Please design the outlet piece between a robot vacuum's blower and the vents in its rear wall. Without it, warm dusty air would blow about inside the body.

Datum: the centre of the blower spout's end; x along the flow, y toward the robot's front. The spout is 26 mm wide and 20 high outside, with corners of 2 mm radius, and nearly 5 mm of its length is free to grip. The rear wall's inner face is round, about an upright axis at x = -70, y = 128; its radius shrinks from 172.5 mm at 12 below the datum to 172.1 at 12 above. The vents lie in that wall, in front of the spout: five rows of three slots, each 10.7 by 2.2 mm, from x = 24 to 60 and from 8 below the datum to 12 above. Follow the wall closely but do not touch it, as the shell is lowered on later.

A block of open foam, 27 by 21 by 10 mm, has to sit inside to quieten the air. The blower's motor is next to it, so the material must resist fire. There is no room for screws. 500,000 a year.

With no room for screws, the duct holds by its fit: it is a rectangular sleeve that pushes 4 mm on to the spout. The first 2.8 mm are straight, 26.2 by 20.2 mm inside, with two crush ribs on each side. From there the inside widens by 0.6 degrees a side, which lets the core leave through the mouth and the foam go in the same way.

A plain sleeve, 0.03 mm tight on each side, would not grip surely. With 0.1 mm either way on both duct and spout, its fit across the spout would run from 0.26 tight to 0.14 loose, and a loose duct can slide out against the rear wall. So the inside is 0.1 mm larger than the spout on each side, and the ribs along the straight part are 0.8 wide and 0.25 high. The spout crushes each rib by 0.05 to 0.25 mm. A bevel 0.5 mm long leads it on to them; the mould half that forms the outside forms the bevels too. Between the ribs some 8 mm² stays open round the spout, little beside the slit at the mouth.

The walls are 2.4 mm PC-ABS V0, for the fire demand. The foam is 1 mm larger than the spout each way and stays put by its own squeeze, 0.5 to 0.7 mm at its place 4 mm past the spout.

The mouth is cut to a cylinder of 171.3 mm radius, which leaves about 1 mm to the rear wall. The shell can then be lowered past it. But the slit round the mouth is about 120 mm long and 1 wide, so 120 mm², against some 250 of vents open to the mouth; the top row lies mostly behind the duct's upper wall. Up to a third of the air can thus still escape sideways into the body. A frame of soft, flame-retardant foam, 1.5 mm thick, glued on the mouth's end would close the slit and give way as the shell comes down. It would touch the wall, which the brief rules out, so the buyer must settle this before the duct is made. Because the wall curves away, the front side of the duct is much longer than the rear one. The mould's parting follows that curve, so no second operation is needed.

The model, in OpenSCAD, still lacks the foam frame:

```openscad
// Exhaust duct. The origin is the robot's centre on the floor, with z up; the brief's datum lies at (70, -128, 35.1).

$fn = 96;

DRAFT = 0.6;  // degrees a side, inside and outside
SHELL = 2.5;
GRIP_PLAY = 0.1;  // a side, round the spout; it leaves walls of 2.4
GRIP_RIB = [0.8, 0.25, 0.5, 6.0];  // crush ribs: width, height, length of the bevel, distance from the side's middle
LAND = 2.8;  // how far a moulded seat is straight
R = 175;
HEIGHT = 94.5;
RIM_WALL = SHELL;
SEAL_GAP = 2.1;
FAN_AT = [28, -104];
FAN_H = 20;
SPOUT = [42, -24, 26];
PLENUM_Z = 23;
FAN_Z = PLENUM_Z + SEAL_GAP;

SPOUT_X = FAN_AT[0] + SPOUT[0];
SPOUT_Y = FAN_AT[1] + SPOUT[1];
EXHAUST_R = R - RIM_WALL - 1.2;
START = SPOUT_X - 4;
CORNER = 2;  // corner radius of the spout
eps = 0.01;

// Lays a solid built along z along x: its x and y become y and z.
module along_x(y = 0, z = 0) {
    translate([0, y, z]) rotate([90, 0, 90]) children();
}

// The spout's outline, grown by more, from x0 to x1; it widens by the draft on the way.
module exhaust_room(more, x0 = START, x1 = R, draft = DRAFT) {
    r = CORNER + more;
    along_x(SPOUT_Y, FAN_Z + FAN_H / 2)
        hull()
            for (x = [-1, 1], y = [-1, 1])
                translate([x * (SPOUT[2] / 2 - CORNER), y * (FAN_H / 2 - CORNER), x0])
                    cylinder(h = x1 - x0, r1 = r, r2 = r + (x1 - x0) * tan(draft));
}

// Two along the straight part of each inner side, for the spout to crush, with a bevel where it enters.
module grip_ribs() {
    wide = GRIP_RIB[0];
    high = GRIP_RIB[1];
    lead = GRIP_RIB[2];
    off = GRIP_RIB[3];
    along_x(SPOUT_Y, FAN_Z + FAN_H / 2)
        for (side = [[0, SPOUT[2]], [90, FAN_H], [180, SPOUT[2]], [270, FAN_H]], at = [-off, off]) {
            wall = side[1] / 2 + GRIP_PLAY;
            rotate([0, 0, side[0]])
                translate([0, at, 0])
                    rotate([90, 0, 0])
                        linear_extrude(height = wide, center = true)
                            polygon([
                                [wall, START],
                                [wall + 1, START],
                                [wall + 1, START + LAND],
                                [wall - high, START + LAND],
                                [wall - high, START + lead]
                            ]);
        }
}

// Pushed on the blower's spout; its mouth follows the rear wall.
module exhaust_duct() {
    intersection() {
        union() {
            difference() {
                exhaust_room(SHELL);
                exhaust_room(GRIP_PLAY, x0 = START - eps, x1 = START + LAND + eps, draft = 0);
                exhaust_room(GRIP_PLAY, x0 = START + LAND, x1 = R + eps);
            }
            grip_ribs();
        }
        cylinder(h = HEIGHT, r = EXHAUST_R, $fn = 720);
    }
}

exhaust_duct();
```
